A carriage slides in an anodised aluminium rail, and this piece, screwed to each of its ends, guides it. Measure y outward from the rail's middle and z up from the bed.

The rail's room:
- main way y ±24.5, top z 38.6; floor z 29 outward of y 1.2, z 25 at the inner wall
- neck y ±14.5, up to z 46
- beyond these, both upper corners are hollowed: shoulders at z 39.3, neck sides at y ±15.3, roof only out to y ±13.2
- screw channel y -23 to 1.2, down to z 12.8

What it meets:
- two M4 threads in the carriage at y ±9.1, z 38
- a turning 12 mm lead screw at y -11, z 22
- a 6 mm thick blade at y 0, which comes down to z 35
- a fixed 5 mm lock pin at z 17, whose tip reaches y 0.3

It carries 500 N up or down at 26 mm/s, without upkeep. Needed: 2,400 a year.

It must slide dry on anodised aluminium for years, so I choose acetal. A flat plate 8 mm thick is enough. Its smallest bearing face, the top beside the blade's notch, is about 17 mm wide in all, and 500 / (17 x 8) is only 4 MPa. Flat plate can be milled to outline with every opening in one set-up, with no mould.

The outline follows the rail's room with 0.3 of play at the floor, side walls and roof, and about 1 where the corners are hollowed, so the shoe also stops the carriage from rolling and from moving sideways.

A 13 mm hole leaves the lead screw 0.5 all round. A 9 mm notch from the top reaches z 32 and lets the blade lean through. Below z 24 the outward edge is cut back to y -1, because at full width it would hit the lock pin. It now passes the tip by 1.3. Two 4.5 mm holes take the screws.

CAD program (CadQuery, mm):

```python
"""Guide shoe. It is drawn flat: x here is the brief's y, y here is the brief's z, and z runs along the rail from the plate's middle."""

import cadquery as cq

SIDES = (-1, 1)  # inward and outward
CLEAR = {2: 2.4, 3: 3.4, 4: 4.5, 6: 6.6, 8: 8.5}  # clearance holes
PIVOT_Z = 38
WAY_FLOOR = 29
WAY_ROOF = 46
SLOT_W = 9
WAY_HALF, WAY_CHANNEL, WAY_LEDGE = 24.5, 12.8, 25
WAY = [(14.5, WAY_ROOF, 1), (14.5, 38.6, 2.5), (WAY_HALF, 38.6, 1), (WAY_HALF, WAY_FLOOR, 1), (1.2, WAY_FLOOR, 2.5), (1.2, WAY_CHANNEL, 1),
       (-23, WAY_CHANNEL, 1), (-23, WAY_LEDGE - 2, 2.5), (-WAY_HALF, WAY_LEDGE, 1), (-WAY_HALF, 38.6, 1), (-14.5, 38.6, 2.5), (-14.5, WAY_ROOF, 1)]  # the carriage's room
SCREW_AT, SCREW_Z = -11, 22
SOCKET_AT = 11
SOCKET_Z = 17
SHOE_T = 8
SHOE_PLAY = 0.3
SHOE_SCREW_Y = 9.1
SHOE_NOTCH_Z = 36.5
SHOE_BORE = 13
SHOE_RELIEF = (24, 14, 2.5)  # width, height and corner radius of the cut that lets the shoe pass the lock pin


def rounded(corners):
    """A wire through corners (x, y, radius)."""
    wire = cq.Wire.makePolygon([cq.Vector(x, y, 0) for x, y, _ in corners], close=True)
    for x, y, radius in corners:
        if radius:
            corner = min(wire.Vertices(), key=lambda v: (v.X - x) ** 2 + (v.Y - y) ** 2)
            wire = wire.fillet2D(radius, [corner])
    return wire


relief_width, relief_height, relief_radius = SHOE_RELIEF
relief = (
    cq.Workplane("XY")
    .box(relief_width, relief_height, SHOE_T)
    .edges("|Z")
    .fillet(relief_radius)
    .translate((SOCKET_AT, SOCKET_Z, 0))
)

shoe = (
    cq.Workplane("XY")
    .newObject(rounded(WAY).offset2D(-SHOE_PLAY))
    .toPending()
    .extrude(SHOE_T / 2, both=True)
)

# the blade leans through here
blade_slot = (
    cq.Workplane("XY")
    .pushPoints([(0, WAY_ROOF)])
    .slot2D(2 * (WAY_ROOF - SHOE_NOTCH_Z) + SLOT_W, SLOT_W, 90)
    .extrude(SHOE_T / 2, both=True)
)
bore = (
    cq.Workplane("XY")
    .pushPoints([(SCREW_AT, SCREW_Z)])
    .circle(SHOE_BORE / 2)
    .extrude(SHOE_T / 2, both=True)
)
screw_holes = (
    cq.Workplane("XY")
    .pushPoints([(s * SHOE_SCREW_Y, PIVOT_Z) for s in SIDES])
    .circle(CLEAR[4] / 2)
    .extrude(SHOE_T / 2, both=True)
)

result = shoe.cut(blade_slot).cut(bore).cut(relief).cut(screw_holes)
```
